This is the lower front cover of an egg-shaped indoor robot, 100 a year. Measure from the floor under the drive axle's middle. The body is a full oval with half width × half depth of 239 × 287 at 80 high, 269 × 324 at 130, 284 × 341 at 200 and 289 × 347 at 300. Rear covers meet this one 5 mm ahead of the axle, and reach 87 ahead between 336 and 384 high. The front shell meets it at 361, and a scanner slot 35 high, centred there, takes over from 222 ahead. Tyres of 254 diameter reach 249 to each side. Six ultrasonic heads, with noses 16.8 across and 4.45 long, end flush at 277 and 311 high: straight ahead, and at 216 to each side, 266 ahead. Six brackets offer bonding pads inside. Visitors may push it with 120 N.

A shell almost 580 mm wide at 100 a year doesn't repay an injection mould, so it is vacuum formed in ABS, then drilled, trimmed on a router and painted. It ends just ahead of the body's widest section, which means it comes off the tool straight forward with no undercut.

The wall is 4 mm. That suits the sensor noses, which leave 0.45 mm for adhesive behind it, and it gives a stiff curved skin between the bonding pads. It is the wall after forming, not the sheet's gauge. Round the front the skin measures about 1040 mm from side to side, against 578 straight across, so that stretch alone thins the sheet 1.8 times: 4 mm sheet would end below 2.2 mm. The sheet must start well over 4 × 1.8 = 7.2 mm, since it stretches in height too, and its gauge is settled by measuring the wall of a first forming. Where the wall at a sensor hole or a bonding pad comes out thicker than 4 mm, its back is faced down to 4, so that the nose still ends flush and the pad doesn't push the cover out of line. The six sensor holes are 17 mm and square to the surface, so each head looks straight out.

Seams to the neighbouring covers are 1.2 mm wide, half taken from each side, and the scanner slot has 0.3 mm of play. Low down the body becomes narrower than the tyres, so the hem is cut away beside them. At the front it runs 124 mm above the floor.

The part in CadQuery (millimetres):

```python
"""Front skirt."""

import math
import cadquery as cq

FAR = 400  # reach of cutting tools past the covers
BODY = ((36, 168, 202), (56, 205, 246), (80, 239, 287), (130, 269, 324), (200, 284, 341), (300, 289, 347), (420, 286, 343), (560, 276, 330),
        (740, 258, 305), (900, 234, 274), (1010, 203, 234), (1080, 160, 184), (1122, 107, 123), (1138, 56, 64), (1143, 7, 8))
FULLNESS = 0.072  # the plan's corners stand this much outside an ellipse
WALL = 4
SEAM = 1.2
SLOT_Z, JOINT_Y = 361, -5
TONGUE_Y, TONGUE_BOTTOM, TONGUE_CORNER = -87, 336, 22
HEM = ((112, 119, 70), (143, 153, 4), (147, 70), (275, 124, 40), (FAR + 10, 124))
HEM_MIDDLE = (0, 100, 380)
SLOT_HEIGHT = 35
SLOT_END_Y = -222
SLOT_CORNER = 12
LINER_PLAY = 0.3
SONAR_D, SONAR_Z = 17, (311, 277)
SONARS_FRONT = ((0, -346), (216, -266), (-216, -266))


def rounded(corners):
    """A side profile through the corners (y, z) or (y, z, radius), run across the robot."""
    prism = (
        cq.Workplane("YZ", origin=(-FAR, 0, 0))
        .polyline([c[:2] for c in corners])
        .close()
        .extrude(2 * FAR)
    )
    for y, z, radius in (c for c in corners if len(c) == 3):
        prism = prism.edges(cq.selectors.NearestToPointSelector((0, y, z))).fillet(radius)
    return prism


def oval(z, a, b, inset):
    points = []
    for k in range(17):
        t = math.radians(90 + 22.5 * k)
        full = 1 + FULLNESS * abs(math.sin(2 * t)) ** 2.2
        points.append(cq.Vector((a * full - inset) * math.cos(t), (b * full - inset) * math.sin(t), z))
    way = cq.Vector((inset - a) * math.pi / 8, 0, 0)
    edge = cq.Edge.makeSpline(points, tangents=[way, way], parameters=list(range(17)), scale=False)
    return cq.Wire.assembleEdges([edge])


def egg(depth=0.0):
    """The body as one solid, or what lies deeper than depth under its skin."""
    meridian, sections = cq.Edge.makeSpline([cq.Vector(a, b, z) for z, a, b in BODY]), []
    for k in range(25):
        point, way = meridian.positionAt(k / 24), meridian.tangentAt(k / 24)
        slope = math.atan2((way.x + way.y) / 2, way.z)
        sections.append(oval(point.z + depth * math.sin(slope), point.x, point.y, depth * math.cos(slope)))
    return cq.Solid.makeLoft(sections)


def sonar_hole(body, x, y, z):
    """A cutter square to the skin, where a level ray from the body's axis through the point leaves it."""
    centre = cq.Vector(0, 0, z)
    ray = cq.Edge.makeLine(centre, cq.Vector(2 * x, 2 * y, z)).intersect(body)
    point = max((cq.Vector(*v.toTuple()) for v in ray.Vertices()), key=lambda p: (p - centre).Length)
    skin = max(body.Faces(), key=lambda f: f.Area())
    normal = skin.normalAt(point)
    return cq.Solid.makeCylinder(SONAR_D / 2, 30, point - normal * 15, normal)


def slot_profile(grow=0.0):
    low, high, end = SLOT_Z - SLOT_HEIGHT / 2 - grow, SLOT_Z + SLOT_HEIGHT / 2 + grow, SLOT_END_Y + grow
    return rounded([(-FAR - 10, low), (end, low, SLOT_CORNER + grow), (end, high, SLOT_CORNER + grow), (-FAR - 10, high)])


def hem_profile():
    """All that lies below the hem."""
    half = [(HEM[-1][0], -10), *reversed(HEM)]
    return rounded([*half, HEM_MIDDLE, *[(-c[0], *c[1:]) for c in reversed(half)]])


def front_profile(low, high):
    """What the rear covers leave to the front ones between two heights, less half a seam."""
    gap = SEAM / 2
    front = rounded([
        (-FAR, low + gap),
        (JOINT_Y - gap, low + gap),
        (JOINT_Y - gap, TONGUE_BOTTOM - gap, TONGUE_CORNER - gap),
        (TONGUE_Y - gap, TONGUE_BOTTOM - gap, TONGUE_CORNER + gap),
        (TONGUE_Y - gap, high - gap),
        (-FAR, high - gap),
    ])
    return front.cut(slot_profile(LINER_PLAY)).cut(hem_profile())


def make_front_skirt():
    body = egg()
    skirt = cq.Workplane(obj=body).cut(cq.Workplane(obj=egg(WALL))).intersect(front_profile(10, SLOT_Z))
    for x, y in SONARS_FRONT:
        for z in SONAR_Z:
            skirt = skirt.cut(cq.Workplane(obj=sonar_hole(body, x, y, z)))
    return skirt


result = make_front_skirt()
```
